Treadmill rollers turn on ball bearings round a fixed shaft. This hub holds a bearing in each end of the roller tube.

- Tube: steel, 46 mm outside, end bored to 41 mm for a depth of 26 mm.
- Bearing: 6202, 35 mm outside and 11 mm wide, with its outer face 3 mm beyond the tube's end.
- Shaft: 18 mm in diameter inside the roller. It stands still and must not touch the hub.
- Speed: up to 1,120 rpm.
- Load at one end: 500 N of belt pull, plus 1,200 N down when somebody treads on the roller.
- The belt must not catch on the hub.
- For 60 treadmills, 240 hubs a year.

Between a 41 mm bore and a 35 mm bearing there is room for a sleeve with a 3 mm wall. I turn it from acetal, which grips both by a press fit and needs no coating.

Load is no problem: 500 and 1,200 N combine to 1,300 N. The tube backs 8 mm of the bearing's width, and over 35 x 8 mm that is 4.6 MPa.

The spigot is 41.1 mm in diameter and 25 mm long, so it stops 1 mm short of the bore's floor. A flange 3 mm thick seats on the tube's end instead and sets the bearing's position. At 45 mm it stays below the tube's surface, out of the belt's way.

The seat, 35.08 mm and 11 mm deep, ends at a ledge that holds the outer ring. Behind it the bore is 29 mm, 5.5 mm clear of the shaft all round.

The seat is turned larger than the bearing because the two press fits add up: the tube closes it to about 34.98 mm, a light press fit, over the 8 mm that lie inside the tube. Under the flange the seat stays a little loose. With a seat of 34.92 mm, a wall of 3.09 mm would have to go into the 3 mm between bearing and tube. That would shrink the bearing's outer ring by some 0.03 mm, while a 6202 with normal clearance has 0.018 mm at most, so it would run tight and wear out early.

CAD program (FreeCAD, mm):

```python
"""Roller hub. z runs outward from the spigot's inner end; the tube's end lies at z = 25."""

import FreeCAD as App
import Part
from FreeCAD import Vector

ROLLER_D = 46
BEARING = (15, 35, 11)
HUB_FLANGE = 3
ROLLER_HUB_L = 28
ROLLER_SEAT = (41, 26)                               # bored for the hubs
OUTSIDE = [(ROLLER_SEAT[0] + 0.1, 0, 1), (ROLLER_SEAT[0] + 0.1, ROLLER_HUB_L - HUB_FLANGE),
           (ROLLER_D - 1, ROLLER_HUB_L - HUB_FLANGE), (ROLLER_D - 1, ROLLER_HUB_L, 0.5)]
BORE = [(29, 0), (29, ROLLER_HUB_L - BEARING[2]),
        (BEARING[1] + 0.08, ROLLER_HUB_L - BEARING[2]), (BEARING[1] + 0.08, ROLLER_HUB_L, 0.5)]   # the tube closes the bearing's seat by 0.1


def lathe(points):
    """Revolves (radius, z) points about z."""
    profile = Part.makePolygon([Vector(r, 0, z) for r, z in points + points[:1]])
    return Part.Face(profile).revolve(Vector(0, 0, 0), Vector(0, 0, 1), 360)


def contour(steps, inside=False):
    """(diameter, z, chamfer) steps as (radius, z) points."""
    line = [Vector(p[0] / 2, 0, p[1]) for p in steps]
    out = Vector(1 if inside else -1, 0, 0)
    line = [line[0] + out, *line, line[-1] + out]
    points = []
    for k, step in enumerate(steps, 1):
        if len(step) < 3:
            points.append((line[k].x, line[k].z))
            continue
        for near in (line[k - 1], line[k + 1]):
            corner = line[k] + (near - line[k]).normalize() * step[2]
            points.append((corner.x, corner.z))
    return points


result = lathe(contour(OUTSIDE) + contour(BORE, True)[::-1])
Part.show(result)
```
